A robot's wrist is screwed to the output of a small gear. The screws clamp it but do not centre it; this part does.

- Gear output: recess Ø16, free to 3 mm below the joint face.
- Wrist floor: recess Ø16, 2.8 mm deep above the same face, ending at a rough Ø13 hole.
- The two must line up within 0.05 mm.
- The screws carry all torque and weight.
- A loom passes through the centre. Its plugs are 5.8 mm across and are threaded from the gear into the wrist; the wires twist as the joint turns.
- The part must not hold the two faces apart, and must come out by hand.
- 150 a year.

Both recesses face each other, so a loose ring can sit half in each. That spares the wrist casting a turned spigot of its own. The ring carries no working load, so aluminium 6061-T6 turned from bar is enough.

Its outside is turned to 15.98 to 15.99 mm, and drawn at 15.985 mm: loose enough to lift out, and close enough to centre. The ring can sit to one side by half its play in each recess, so wrist and gear can stand out of line by the whole of it. Recesses bored to the usual H7 may be 0.018 mm over 16 mm, which makes that 0.038 mm at worst, within the 0.05 mm allowed; a ring of 15.96 mm would let it reach 0.058 mm. In the smallest recess the ring keeps at least 0.01 mm of play to come out by hand. It is 5 mm long in a space of 5.8 mm, so the faces always meet first. Chamfers of 0.4 mm at both ends help it in.

The bore is 11 mm, well over the plugs' 5.8 mm. On the wrist's side it opens to 13 mm over the last millimetre, level with the rough hole behind it, so the twisting wires find no sharp edge there.

The part in CadQuery (millimetres):

```python
"""Wrist bush. Centres the wrist on the gear's output. Z = 0 is the joint face, and Z points into the wrist"""

import cadquery as cq

SPIGOT = 2.5
BUSH_SLIP = 0.015  # on diameter, in a 16 mm recess; the outside is turned to 15.98 to 15.99, as its play counts in both recesses
OUT_PILOT = 16

BUSH_BORE = [(6.5, SPIGOT), (5.5, SPIGOT - 1), (5.5, -SPIGOT)]


def bush_outline():
    r, top = (OUT_PILOT - BUSH_SLIP) / 2, SPIGOT
    return [(r - 0.4, -top), (r, 0.4 - top), (r, top - 0.4), (r - 0.4, top)]


bush = (
    cq.Workplane("XZ")
    .polyline(bush_outline() + BUSH_BORE)
    .close()
    .revolve(360, (0, 0), (0, 1))
)

result = bush
```
